- Job: sliding jaw of a parallel gripper; it carries the user's finger. 2,400 a year.
- Datum: gripper's centre line at the housing's front face; x outward, y rearward, z up. Positions are for the open jaw, which then moves 4.6 mm toward -x.
- Rollers, 2 mm, crossed at 45°: one row below at y -7, z -5.3; two rows above at y -9.5 and -4.5, z 0.
- Below, a fixed rail's face at z -5.5. Above, an opposite slide from z 0.2 up, y -13 to -0.4.
- A fixed upright post, 4.9 mm, at x 0, y -7.
- Drive: a round lever tip, 3.98 mm, at x 9.3, y 1.45, z -3.9 to -1.4; about 60 N.
- Round the lever, a pocket in the housing's front face: x ±14.5, z ±4.5, 7.3 mm deep.
- User's finger: two M3 threads along x at y -18.5 and -27.5, with 55 N outward at the outer one.
- Room: x within ±18 throughout the travel; y no further forward than -38.

The jaw needs hard tracks and tough finger threads. It is milled and tapped soft from 16MnCr5, cased on the slide only, and then all three tracks are ground from one datum.

The slide is 27.4 x 12.6 x 4.9 mm. It reaches past the centre line for a long roller base, yet ends at x -16 when closed. A 10 x 6 mm slot passes the post with 0.25 mm to spare at each end of travel.

The finger is 7 mm thick and 8 mm wide. At the inner M3 hole, 55 N x 9 mm on a section of 5 x 7²/6 = 41 mm³ gives 12 MPa. Behind the finger, everything above the slide is cut away so that the opposite slide can pass with 0.4 mm of clearance.

At the back, a lug 7.6 mm wide has a 4 mm notch for the lever tip. That leaves 0.02 mm of play and 1.8 mm of steel on each side.

The model, in CadQuery:

```python
"""Jaw. The right jaw, open. The left one is the same piece, half a turn about the gripper's centre line."""

import math
import cadquery as cq

M3 = 3
LEAD_IN = 0.3
WIDTH = 32
THICKNESS = 24
PIVOT_X = 7
JAW_STROKE = 4.6  # 4.5 and the play of the linkage
LEVER_TIP_D = 4
TIP_X = PIVOT_X + JAW_STROKE / 2
RAIL_T = 6.5
FRONT_EDGE = 0.2
ROOT_R = 0.5  # at the floors and steps of hardened pieces
SLIDE_SLOT_LENGTH, SLIDE_SLOT_WIDTH = 10, 6  # round the fixed post, which keeps the jaws in the guide
TRACK_Y = -7
MIDDLE_OFFSET = 2.5  # of each middle track from the outer ones
TRACK_GAP = 0.4
ROLLER_D = 2
RELIEF_WIDTH, RELIEF_DEPTH = 0.5, 1.2  # run-out for the grinding wheel
PRELOAD = 0.002  # by which a track is narrower than its rollers: about 250 N across the guide
MIDDLE_YS = (TRACK_Y - MIDDLE_OFFSET, TRACK_Y + MIDDLE_OFFSET)
TRACK_SIDE = ROLLER_D - PRELOAD
VEE_DEPTH = TRACK_SIDE / math.sqrt(2) - TRACK_GAP / 2
FINGER_T, FINGER_WIDTH, FINGER_TIP_Y, FINGER_EDGE, JAW_FILLET = 7, 8, -31, 0.4, 1.1
FINGER_HOLE_YS = (-18.5, -27.5)  # M3, for the user's fingers
FOOT_X, FOOT_Y = 4.9, -15
SLIDE_FRONT_Y = -13
LUG_WIDTH, LUG_Y, NOTCH_Y, NOTCH_R = 7.6, 2.3, -1.6, 1.6  # the fork that takes the lever's tip
SLIDE_T = (THICKNESS - 2 * RAIL_T - 3 * TRACK_GAP) / 2
SLIDE_END_X = JAW_STROKE - WIDTH / 2
INNER_Z, OUTER_Z = -TRACK_GAP / 2, -TRACK_GAP / 2 - SLIDE_T
FINGER_X = WIDTH / 2 - FINGER_T
LUG_XS = (TIP_X - LUG_WIDTH / 2, TIP_X + LUG_WIDTH / 2)
JAW_TRACKS = [(TRACK_Y, OUTER_Z, 1), *[(y, INNER_Z, -1) for y in MIDDLE_YS]]


def between(x0, y0, x1, y1):
    """The corners of a rectangle."""
    return [(x0, y0), (x1, y0), (x1, y1), (x0, y1)]


def vee_groove(y, face_z, way):
    """The room of a 90 degree roller track in a face at face_z, sunk along way (1 up, -1 down)."""
    half = RELIEF_WIDTH / 2
    plane = cq.Plane(origin=(-WIDTH / 2, y, face_z), xDir=(0, way, 0), normal=(1, 0, 0))
    return (
        cq.Workplane(plane)
        .polyline([
            (-VEE_DEPTH, 0), (VEE_DEPTH, 0),
            (half, VEE_DEPTH - half), (half, RELIEF_DEPTH),
            (-half, RELIEF_DEPTH), (-half, VEE_DEPTH - half),
        ])
        .close()
        .extrude(WIDTH)
    )


# The L of finger and foot
outer, back = WIDTH / 2, SLIDE_FRONT_Y
finger = (
    cq.Workplane("XY", origin=(0, 0, -FINGER_WIDTH / 2))
    .polyline([(outer, back), (FOOT_X, back), (FOOT_X, FOOT_Y), (FINGER_X, FOOT_Y),
               (FINGER_X, FINGER_TIP_Y), (outer, FINGER_TIP_Y)])
    .close()
    .extrude(FINGER_WIDTH)
    .edges("|Z and <Y").chamfer(FINGER_EDGE)
    .edges(cq.selectors.NearestToPointSelector((FINGER_X, FOOT_Y, 0))).fillet(JAW_FILLET)
    .faces("|Z").edges()
    .filter(lambda e: e.Center().y < FOOT_Y + FINGER_EDGE)
    .chamfer(FINGER_EDGE)
)

# The slide with its lug at the back and the root of the foot in front
inner_face = cq.Workplane("XY", origin=(0, 0, INNER_Z))
middle_z = (INNER_Z + OUTER_Z) / 2
slide = (
    inner_face
    .polyline([
        (SLIDE_END_X, SLIDE_FRONT_Y), (FOOT_X, SLIDE_FRONT_Y),
        (FOOT_X, FOOT_Y + FINGER_EDGE), (WIDTH / 2, FOOT_Y + FINGER_EDGE),
        (WIDTH / 2, -TRACK_GAP), (LUG_XS[1], -TRACK_GAP),
        (LUG_XS[1], LUG_Y), (LUG_XS[0], LUG_Y),
        (LUG_XS[0], -TRACK_GAP), (SLIDE_END_X, -TRACK_GAP),
    ])
    .close()
    .extrude(-SLIDE_T)
    .edges(
        cq.selectors.NearestToPointSelector((FOOT_X, SLIDE_FRONT_Y, middle_z))
        + cq.selectors.NearestToPointSelector((LUG_XS[0], -TRACK_GAP, middle_z))
        + cq.selectors.NearestToPointSelector((LUG_XS[1], -TRACK_GAP, middle_z))
    )
    .fillet(JAW_FILLET)
)
jaw = finger.union(slide)

# Steps down to the foot and the lug, and behind the finger, where the other slide passes
steps = [
    between(FINGER_TIP_Y, -THICKNESS / 2, SLIDE_FRONT_Y, -FINGER_WIDTH / 2),
    between(-TRACK_GAP, -THICKNESS / 2, 2 * LUG_Y, -FINGER_WIDTH / 2),
    between(SLIDE_FRONT_Y - TRACK_GAP, INNER_Z, 0, THICKNESS / 2),
]
for step in steps:
    jaw = jaw.cut(
        cq.Workplane("YZ", origin=(-WIDTH, 0, 0))
        .polyline(step).close()
        .extrude(2 * WIDTH)
        .edges("|X").fillet(ROOT_R)
    )
jaw = jaw.faces("<Z").edges("<Y").chamfer(FRONT_EDGE)

# Notch for the lever
notch = (
    inner_face.center(TIP_X, LUG_Y)
    .rect(LEVER_TIP_D, 2 * (LUG_Y - NOTCH_Y))
    .extrude(-SLIDE_T)
    .edges("|Z").fillet(NOTCH_R)
)
jaw = jaw.cut(notch)
jaw = jaw.edges("|Z and >Y").sort(lambda e: e.Center().x)[1:3].chamfer(LEAD_IN)

# Two tracks toward the other slide, one toward the rail, and the slot for the fixed post
for track in JAW_TRACKS:
    jaw = jaw.cut(vee_groove(*track))
jaw = jaw.cut(
    inner_face.center(JAW_STROKE / 2, TRACK_Y)
    .slot2D(SLIDE_SLOT_LENGTH, SLIDE_SLOT_WIDTH)
    .extrude(-SLIDE_T)
)

# Finger holes, chamfered from both sides
jaw = (
    jaw.copyWorkplane(cq.Workplane("YZ", origin=(WIDTH / 2, 0, 0)))
    .pushPoints([(y, 0) for y in FINGER_HOLE_YS])
    .hole(M3)
    .edges("%CIRCLE")
    .filter(lambda e: e.Center().y < FINGER_HOLE_YS[0] + M3 / 2)
    .chamfer(LEAD_IN)
)

result = jaw
```
